We need a guard for each flank of a 1:10 off-road model truck. When another truck hits the thin plastic body between the wheels, the guard should catch the body before it reaches the chassis.

Take the line through the two mounting bosses as datum, x outward. The bosses are 7 mm across and 106 mm apart, with pilot holes for M3 thread-forming screws. Their tops are level with the chassis rim. The chassis wall ends at x = 5 and runs 14 mm down from the rim. The body's inner face is at x = 50, and it may give up to 15 mm before it is caught.

Load: 100 N level and inward, anywhere along the guard. Mud, water, 0 to 40 °C. 120,000 a year, two a truck.

The guard has to reach far out, yet stay light and spring back, so it is a hoop in PA6, injection moulded. It reaches x = 40, which leaves the body 10 mm to give.

The hoop is an angle in section: a 2.5 mm roof and a 2.5 mm outer wall, 12 mm deep overall. It is open below and inward, so it leaves a plain two-part mould. A cut-out 21 mm deep and 98 mm long takes away the roof's inner part, which would stiffen the hoop but add weight.

With 100 N at mid-span the outer bar sees at most 100 x 98 / 4 = 2450 N mm. On a section modulus of about 83 mm³ that would be 30 MPa, but an angle that is free to bend also bends across its load, which brings the roof's inner edge to about 39 MPa. That is below nylon's yield of about 50 at room temperature, but wet nylon at 40 °C yields at about 30. There the guard as drawn misses its load and may stay bent.

The cut-out must therefore end at x = 22 instead of 28, which makes it 15 mm deep and leaves the outer bar a roof 18 mm wide. Its second moments are then about 2160 mm⁴ against the level load and 760 mm⁴ across it, with a product of inertia of 720 mm⁴. The roof's inner edge, 11.7 mm from the centroid, sees about 18 MPa. This adds 6 x 98 x 2.5 = 1470 mm³, under 2 g.

Two ears, 3 mm thick, lie on the bosses and cross the rim, each with a 3.2 mm hole. The hoop itself starts at x = 7, clear of the chassis wall. The ears are thin for an upward pull, which this guard isn't meant to take.

CAD program (FreeCAD, mm):

```python
"""Side guard. x is outward from its screws, z = 0 on the chassis' rim."""

import FreeCAD as App
import Part
from FreeCAD import Vector
from math import acos, atan2, cos, hypot, radians, sin, tan, pi

DRAFT, WALL = 0.7, 2.5
CLEAR = 3.2
GUARD_SPAN = 106


def polar(r, angle, about, z):
    return Vector(about[0] + r * cos(angle), about[1] + r * sin(angle), z)


def belt(a, b, inset, z):
    """The outline drawn tight round two circles (x, y, r), taken anticlockwise."""
    way = atan2(b[1] - a[1], b[0] - a[0])
    lean = acos((a[2] - b[2]) / hypot(b[0] - a[0], b[1] - a[1]))
    ra, rb = a[2] - inset, b[2] - inset
    a1, a2 = polar(ra, way - lean, a, z), polar(ra, way + lean, a, z)
    b1, b2 = polar(rb, way - lean, b, z), polar(rb, way + lean, b, z)
    return Part.Wire([
        Part.LineSegment(a1, b1).toShape(),
        Part.Arc(b1, polar(rb, way, b, z), b2).toShape(),
        Part.LineSegment(b2, a2).toShape(),
        Part.Arc(a2, polar(ra, way + pi, a, z), a1).toShape(),
    ])


def hoop(t, inset, z):
    """The guard's outline, its outer corners rounded, drawn in evenly by inset."""
    lean = atan2(8, 33)
    left, right = 7 - t + inset, 40 - t - inset
    r = 12 - t - inset

    def side(x):
        return GUARD_SPAN / 2 + 4 - t - (x - 7 + t) * tan(lean) - inset / cos(lean)

    x = right - r
    y = side(x) - r / cos(lean)
    turn = pi / 2 - lean
    low, high = (x, -y), (x, y)
    p1 = Vector(left, -side(left), z)
    p2 = polar(r, -turn, low, z)
    p3 = polar(r, 0, low, z)
    p4 = polar(r, 0, high, z)
    p5 = polar(r, turn, high, z)
    p6 = Vector(left, side(left), z)
    return Part.Wire([
        Part.LineSegment(p1, p2).toShape(),
        Part.Arc(p2, polar(r, -turn / 2, low, z), p3).toShape(),
        Part.LineSegment(p3, p4).toShape(),
        Part.Arc(p4, polar(r, turn / 2, high, z), p5).toShape(),
        Part.LineSegment(p5, p6).toShape(),
        Part.LineSegment(p6, p1).toShape(),
    ])


guard = Part.makeLoft(
    [hoop(0, 0, 3), hoop(0, 12 * tan(radians(DRAFT)), -9)], True, True
)
inside = Part.makeLoft(
    [hoop(WALL, 0, -9), hoop(WALL, 9.5 * tan(radians(0.55)), 0.5)], True, True
)
window = Part.makeBox(24, GUARD_SPAN - 8, 3, Vector(4, -(GUARD_SPAN - 8) / 2, 0))
# The window is open towards the screws, so only its outer corners are rounded
window = window.makeFillet(
    3,
    [e for e in window.Edges if e.BoundBox.XMin > 16 and e.BoundBox.ZLength > 1],
)
guard = guard.cut(inside).cut(window)

post = (0, GUARD_SPAN / 2, 3.8)
root = (10, GUARD_SPAN / 2 - 0.8, 3.4)
lug = Part.makeLoft(
    [belt(post, root, 0, 3), belt(post, root, 3 * tan(radians(DRAFT)), 0)], True, True
)
guard = guard.fuse(lug).fuse(lug.mirror(Vector(0, 0, 0), Vector(0, 1, 0)))

for y in (GUARD_SPAN / 2, -GUARD_SPAN / 2):
    guard = guard.cut(Part.makeCylinder(CLEAR / 2, 3, Vector(0, y, 0)))

result = guard.removeSplitter()
Part.show(result)
```
